Base and dirt tray of a pool-floor robot. Datum: robot's centre on the floor; x across, y along, z up. Paired items repeat after a half turn.
- Holds 2 L of debris (20 N) under a flat filter resting at z = 68.
- The upper body's band, 341 x 273 mm outside and 2.5 thick, comes down round it to z = 58.
- A sealed pod, 96 x 124 mm at its foot, hangs in the middle to z = 20; its controls are used from below.
- Wheels, 16 wide: 45 mm at x = ±103; 35 mm at y = ±126, steering 20°.
- Suction slots 88 x 20 at (55, 86), with soft flaps above.
- Brushes under the floor at (55, 70.6), each on three 3 mm rubber studs, 34 apart in x.
- Soft drain flaps seat at y = ±165.5, z 42 to 68, on the filter's clean side.
- Steel weights 70 x 30 x 16 at (-63, 90), kept dry.
- Latch pins, 3 mm, along y at x = ±136.8, z = 52.5; 45 N each.
- Chlorinated water; 300,000 a year.

Wheels, slots, weights and pod all want room in one tray, so I mould it in one piece. ABS is cheap, tough and stands pool water, and the upper body shades most of it.

The outside is widest at z = 48.5, and the mould parts there. Wheel pockets, slots and fork seats then open straight up or down. A slide at each end forms the drain seat and the latch lugs' holes.

The floor is 3.5 mm thick and the sides 2.3 to 2.9 mm. A well, whose walls taper from 3.7 mm at the floor to 1.7 mm at the rim, keeps dirt away from the pod, and an 86 x 114 mm window under it gives access to the controls. Bulkheads near y = ±140 cut off a clean sump behind each drain. Without them dirt would leave with the water. Two 2.5 mm holes empty each sump.

Each weight gets a pocket with a 2.1 mm rim, onto which a cover can be welded. The latch lugs stand on thickened side pads, hollowed so that an open latch can hang against them.

CAD program (CadQuery, mm):

```python
"""Chassis."""

import math
import cadquery as cq

WALL, RIB = 2.6, 1.8
DRAFT, LEAST_DRAFT, DEEP_DRAFT = 0.7, 0.55, 1.05
TIGHT = 0.02  # of a pin's plain shank in its cored hole; its knurl stands 0.2 larger
PILOT_D = 2.15
BOSS_D = 6.6
RING_POINTS = 64
SEAM_Z = 58
LATCH_X = 136.8
LATCH_Z = 52.5
LATCH_R = 3.2
LUG_Y, LUG_W, LUG_TOP = 32.7, 3.6, 57.2
LATCH_BED, LATCH_BED_R = [(132.8, 28), (133.35, 48.5), (133.25, 59)], 2000  # the open latch hangs against it, and bears 17 below its pin
LATCH_PIN_D = 3
CHASSIS_FULL, PARTING_Z, RIM_Z = 4, 48.5, 68
BOTTOM_Z, FLOOR_Z = 12, 15.5
CHASSIS_RINGS = [(BOTTOM_Z, 148, 119), (17, 156.3, 127.3), (32, 161.8, 131.2), (PARTING_Z, 165.3, 133.2), (RIM_Z, 165.05, 132.95)]
TRAY_RINGS = [(FLOOR_Z, 147.2, 118.2), (19.1, 154, 125), (32.5, 158.9, 128.3), (PARTING_Z, 162.4, 130.4), (RIM_Z, 162.7, 130.65)]
PAD = [(-69, 23, 0), (69, 23, 0), (72, PARTING_Z, 0), (71.8, 57.7, 0), (30.9, 57.7, 0), (30.8, PARTING_Z, 0), (-30.8, PARTING_Z, 0), (-30.9, 57.7, 0), (-71.8, 57.7, 0), (-72, PARTING_Z, 0)]
PAD_RINGS = [(22, 162, 129.3), (34, 163, 132.7), (PARTING_Z, 166, 134.9), (SEAM_Z, 165.8, 134.75)]
WELL, WELL_WALL = (100, 128, 18), 2.7
SEAT, SEAT_GAP = (86, 114, 10), 0.3
BULKHEAD_Y = 140
BULKHEAD = [(86, BULKHEAD_Y - 0.9, 9), (112, 165.1, 0), (110.8, 166.3, 0), (85.3, BULKHEAD_Y + 0.8, 7.3)]  # its right half
INLET_X, INLET_Y, INLET, INLET_Z = 55, 86, (88, 20, 6), 24
STRIP_Y = 106
STRIP_PITCH = 40
BRUSH_Y = 70.6
BRUSH_PITCH = 34
STUD_D = 3
BALLAST, BALLAST_PLAY, BALLAST_X, BALLAST_Y, BALLAST_WALL, WELD_H = (70, 30, 16), 0.45, -63, 90, 2.1, 0.3
DRAIN = [(-52, 42, 8), (52, 42, 8), (55.5, 56, 14), (52, 67.6, 5), (-52, 67.6, 5), (-55.5, 56, 14)]
DRAIN_SEAT_Y = 165.5
WEEPS, WEEP_D = [(x, y) for x in (-35, 35) for y in (-144, 144)], 2.5  # they empty the sumps under the drains
DRAIN_STUDS = [(x, 64.2) for x in (-36, 0, 36)]
DRAIN_WINDOW, DRAIN_WINDOW_Z, DRAIN_WINDOW_PITCH = (26, 11, 3), 52, 29.5
SIDE_X = 103
SIDE_POCKET = (28.6, 54, 5)
SIDE_ROOF_Z = 50
GUIDE_Y = 126
GUIDE_POCKET = (37, 46, 12)
GUIDE_ROOF_Z = 41
SOCKET, SOCKET_Z = (18, 11, 0.5), 61
STEM_D, SLEEVE_D, SLEEVE_Z, PEG_R, PEG_D, SKEW = 8, 12.6, 50, 10.5, 3, 20
POD_Z = 20
FOAM_FITTED = 1.4
BALLAST_RIM_Z = FLOOR_Z + BALLAST[2] + FOAM_FITTED - WELD_H
HALF_TURNS = [cq.Location((0, 0, 0), (0, 0, 1), angle) for angle in (0, 180)]
STRIP_SCREWS = [turn * cq.Location((INLET_X + side * STRIP_PITCH / 2, STRIP_Y, 0)) for turn in HALF_TURNS for side in (-1, 1)]
BALLASTS = [turn * cq.Location((BALLAST_X, BALLAST_Y, 0)) for turn in HALF_TURNS]
BRUSH_STUDS = [turn * cq.Location((INLET_X + k * BRUSH_PITCH, BRUSH_Y, 0)) for turn in HALF_TURNS for k in (-1, 0, 1)]
SIDES = [turn * cq.Location((SIDE_X, 0, 0)) for turn in HALF_TURNS]
GUIDES = [turn * cq.Location((0, -GUIDE_Y, 0)) for turn in HALF_TURNS]
LUGS = [turn * cq.Location((0, y, 0)) for turn in HALF_TURNS for y in (-LUG_Y, LUG_Y)]


def slope(degrees):
    return math.tan(math.radians(degrees))


def placed(places, *shapes):
    """Copies of the shapes at each place."""
    return cq.Workplane().newObject([shape.moved(place) for place in places for shape in shapes])


def ring(z, length, width):
    """Points round a plan, from its rear."""
    points = []
    for k in range(RING_POINTS):
        u, v = -math.sin(2 * math.pi * k / RING_POINTS), math.cos(2 * math.pi * k / RING_POINTS)
        size = (abs(u) ** CHASSIS_FULL + abs(v) ** CHASSIS_FULL) ** (-1 / CHASSIS_FULL)
        points.append(cq.Vector(width * size * u, length * size * v, z))
    return points


def loop(points):
    """A smooth closed curve through a ring's points, in eight lengths."""
    span = RING_POINTS // 8

    def at(k):
        return points[k % RING_POINTS]

    def way(k):
        return ((at(k + 1) - at(k - 1)) * 8 - at(k + 2) + at(k - 2)) * (1 / 12)

    return cq.Wire.assembleEdges(
        [
            cq.Edge.makeSpline(
                [at(k + i) for i in range(span + 1)],
                tangents=[way(k), way(k + span)],
                parameters=list(range(span + 1)),
                scale=False,
            )
            for k in range(span // 2, RING_POINTS, span)
        ]
    )


def skin(*bands):
    """A solid from bands of rings, each band smooth and with a crease to the next; the first and last rings are flat."""
    faces = [cq.Face.makeFromWires(loop(bands[0][0])), cq.Face.makeFromWires(loop(bands[-1][-1]))]
    for band in bands:
        wires = [loop(points) for points in band]
        if len(band) > 2:
            faces += [face for face in cq.Solid.makeLoft(wires).Faces() if face.geomType() != "PLANE"]
        else:
            faces += [cq.Face.makeRuledSurface(*pair) for pair in zip(*(wire.Edges() for wire in wires))]
    return cq.Solid.makeSolid(cq.Shell.makeShell(faces)).fix()


def outline(corners, grow=0.0, plane="XY", offset=0.0):
    """A closed wire from corners (u, v, radius), anticlockwise, grown all round by so much."""
    marks = []
    for before, (u, v, radius), after in zip([corners[-1], *corners], corners, [*corners[1:], corners[0]]):
        a = cq.Vector(u - before[0], v - before[1]).normalized()
        b = cq.Vector(after[0] - u, after[1] - v).normalized()
        turn = math.atan2(a.cross(b).z, a.dot(b))
        out, side = cq.Vector(a.y + b.y, -a.x - b.x).normalized(), math.copysign(1, turn)
        tip = cq.Vector(u, v) + out * (grow / math.cos(turn / 2))
        radius = radius and max(radius + side * grow, 0.3)
        lead = radius * abs(math.tan(turn / 2))
        marks.append((tip - a * lead, tip - out * (side * radius * (1 / math.cos(turn / 2) - 1)), tip + b * lead, radius))
    path = cq.Workplane(plane).workplane(offset=offset).moveTo(marks[0][0].x, marks[0][0].y)
    for k, (start, middle, end, radius) in enumerate(marks):
        if k:
            path = path.lineTo(start.x, start.y)
        if radius:
            path = path.threePointArc(middle, end)
    return path.close()


def oblong(width, length, radius=0, u=0, v=0):
    return [(u + a * width / 2, v + b * length / 2, radius) for a, b in ((-1, -1), (1, -1), (1, 1), (-1, 1))]


def mirrored(half):
    """An outline from its right half."""
    return [*half, *((-u, v, radius) for u, v, radius in half[::-1])]


def lofted(*sections, plane="XY"):
    """A solid ruled through sections (corners, height over the plane, growth)."""
    return cq.Solid.makeLoft([outline(corners, grow, plane, z).val() for corners, z, grow in sections], True)


def drafted(corners, root, tip, grow=0.0, draft=DRAFT, plane="XY"):
    """A prism with this outline at its tip, which widens by its draft toward its root."""
    return lofted((corners, root, grow + abs(tip - root) * slope(draft)), (corners, tip, grow), plane=plane)


def post(d, root, tip, draft=DRAFT):
    """A round boss or core pin, d across at its tip."""
    length = abs(tip - root)
    return cq.Solid.makeCone(d / 2 + length * slope(draft), d / 2, length, cq.Vector(0, 0, root), cq.Vector(0, 0, tip - root))


def pilot(mouth, end):
    """The cored hole for a thread-forming screw."""
    return post(PILOT_D, mouth, end, LEAST_DRAFT)


def stud_hole(depth):
    """A stud's hole, up z from the face that it enters, with a lead-in."""
    r = STUD_D / 2
    profile = [(0, -1), (r + 1.6, -1), (r, 0.6), (r, depth), (0, depth)]
    return cq.Workplane("XZ").polyline(profile).close().revolve(360, (0, 0, 0), (0, 1, 0)).val()


def chassis_body(rings):
    rows = [ring(*row) for row in rings]
    return skin(rows[:2], rows[1:4], rows[3:])


def latch_bed():
    """A shallow hollow in the chassis's pad, a little flatter than the latch's face."""
    x = LATCH_X + LATCH_BED_R
    section = cq.Workplane("XZ").polyline([(150, LATCH_BED[0][1]), *LATCH_BED, (150, LATCH_BED[-1][1])]).close()
    return section.revolve(8, (x, 0, 0), (x, 1, 0)).val().rotate((x, 0, 0), (x, 0, 1), -4)


def chassis_hollows(grow=0.0):
    """What opens from below: wheel pockets, inlets and the window under the pod."""
    low = BOTTOM_Z - 1
    return (
        placed(SIDES, drafted(oblong(*SIDE_POCKET), low, SIDE_ROOF_Z + grow, grow))
        .add(placed(GUIDES, drafted(oblong(*GUIDE_POCKET), low, GUIDE_ROOF_Z + grow, grow)))
        .add(placed(HALF_TURNS, drafted(oblong(*INLET, INLET_X, INLET_Y), low, INLET_Z, grow, 1.5)))
        .add(drafted(oblong(*SEAT), low, POD_Z - SEAT_GAP, grow, 1.5))
    )


def fork_holes():
    """The side forks' sockets, and the guide forks' bores and skew slots."""
    first, middle, last = (math.radians(turn) for turn in (1.1, SKEW / 2, SKEW - 1.1))
    half = (PEG_D + 0.5) / 2

    def at(r, turn, ahead=0.0):
        return (r * math.cos(turn) - ahead * math.sin(turn), r * math.sin(turn) + ahead * math.cos(turn))

    skew = (
        cq.Workplane("XY", origin=(0, 0, GUIDE_ROOF_Z - 1))
        .moveTo(*at(PEG_R - half, first))
        .threePointArc(at(PEG_R - half, middle), at(PEG_R - half, last))
        .threePointArc(at(PEG_R, last, half), at(PEG_R + half, last))
        .threePointArc(at(PEG_R + half, middle), at(PEG_R + half, first))
        .threePointArc(at(PEG_R, first, -half), at(PEG_R - half, first))
        .close()
        .extrude(1 + WALL)
        .val()
    )
    bore = post(STEM_D + 0.3, GUIDE_ROOF_Z - 1, SLEEVE_Z, LEAST_DRAFT)
    return placed(SIDES, drafted(oblong(*SOCKET), SIDE_ROOF_Z - 1, SOCKET_Z)).add(placed(GUIDES, bore, skew))


def drain_holes():
    windows = [drafted(oblong(*DRAIN_WINDOW, k * DRAIN_WINDOW_PITCH, DRAIN_WINDOW_Z), 170, 158, 0, 1, "XZ") for k in (-1, 0, 1)]
    studs = [stud_hole(7.5).moved(cq.Location((x, -DRAIN_SEAT_Y, z), (1, 0, 0), -90)) for x, z in DRAIN_STUDS]
    return placed(HALF_TURNS, *windows, *studs)


def ballast_mouth():
    """The opening of a weight's pocket, at its rim."""
    play = BALLAST_PLAY + (BALLAST_RIM_Z - FLOOR_Z) * slope(DRAFT)
    return oblong(BALLAST[0] + 2 * play, BALLAST[1] + 2 * play, play + 0.3)


def mid_wall():
    """The tray, out to the middle of its wall."""
    return chassis_body([tuple((a + b) / 2 for a, b in zip(outer, inner)) for outer, inner in zip(CHASSIS_RINGS, TRAY_RINGS)])


def trimmed(shapes, inside):
    """Each of the shapes, as far as it lies inside."""
    return cq.Workplane().newObject([inside.intersect(shape) for shape in shapes.vals()])


pad_rows = [ring(*row) for row in PAD_RINGS]
pads = (
    cq.Workplane(obj=skin(pad_rows[:3], pad_rows[2:]))
    .intersect(outline(PAD, plane="YZ", offset=-200).extrude(400))
    .cut(cq.Workplane().box(200, 400, 100, centered=(True, True, False)))
    .cut(placed(HALF_TURNS, latch_bed()))
)
chassis = (
    cq.Workplane(obj=chassis_body(CHASSIS_RINGS))
    .union(pads)
    .union(placed(HALF_TURNS, drafted(DRAIN, 160.5, DRAIN_SEAT_Y, -0.8, 5, "XZ")))
    .cut(cq.Workplane(obj=chassis_body(TRAY_RINGS)))
)
inside = mid_wall()

# the well for the pod, and a bulkhead before each drain
chassis = (
    chassis.union(cq.Workplane(obj=drafted(oblong(*WELL), FLOOR_Z - 1, RIM_Z, WELL_WALL, DEEP_DRAFT)))
    .cut(cq.Workplane(obj=drafted(oblong(*WELL), RIM_Z + 1, FLOOR_Z, 0, DEEP_DRAFT)))
    .union(trimmed(placed(HALF_TURNS, drafted(mirrored(BULKHEAD), FLOOR_Z - 1, RIM_Z, 0, DEEP_DRAFT)), inside))
    .union(trimmed(chassis_hollows(WALL), inside))
    .union(placed(SIDES, drafted(oblong(*SOCKET), SIDE_ROOF_Z + 1, SOCKET_Z, 2)))
    .union(placed(GUIDES, post(SLEEVE_D, GUIDE_ROOF_Z + 1, SLEEVE_Z)))
)

# a bar under the root of each inlet flap, and a closed pocket for each ballast weight
chassis = (
    chassis.union(placed(HALF_TURNS, drafted(oblong(STRIP_PITCH + 16, RIB, 0, INLET_X, STRIP_Y - 1), FLOOR_Z - 1, INLET_Z)))
    .union(placed(BALLASTS, drafted(ballast_mouth(), FLOOR_Z - 1, BALLAST_RIM_Z, BALLAST_WALL)))
    .cut(placed(BALLASTS, lofted((oblong(*BALLAST[:2], 0.3), FLOOR_Z, BALLAST_PLAY), (ballast_mouth(), BALLAST_RIM_Z, 0))))
    .cut(
        cq.Workplane("XY", origin=(0, 0, BOTTOM_Z - 1))
        .pushPoints(WEEPS)
        .circle(WEEP_D / 2)
        .extrude(FLOOR_Z - BOTTOM_Z + 2)
    )
    .union(placed(STRIP_SCREWS, post(BOSS_D, FLOOR_Z - 1, INLET_Z)))
    .cut(placed(STRIP_SCREWS, pilot(INLET_Z + 1, BOTTOM_Z + 2)))
    .cut(chassis_hollows())
    .cut(fork_holes().add(drain_holes()))
    .cut(placed(BRUSH_STUDS, stud_hole(FLOOR_Z - BOTTOM_Z).translate(cq.Vector(0, 0, BOTTOM_Z))))
)

lug_side = [(132, PARTING_Z, 0), (LATCH_X + LATCH_R, PARTING_Z, 0), (LATCH_X + LATCH_R - 0.1, LUG_TOP, LATCH_R), (132, LUG_TOP, 0)]
lug = (
    outline(lug_side, plane="XZ", offset=-5)
    .extrude(10)
    .intersect(cq.Workplane(obj=drafted(oblong(20, LUG_W - 0.2, 0, LATCH_X, 0), PARTING_Z - 1, SEAM_Z)))
)
pin_hole = cq.Workplane("XZ", origin=(LATCH_X, 0, LATCH_Z)).circle((LATCH_PIN_D - TIGHT) / 2).extrude(3, both=True)
chassis = chassis.union(placed(LUGS, lug.val())).cut(placed(LUGS, pin_hole.val()))

result = chassis
```
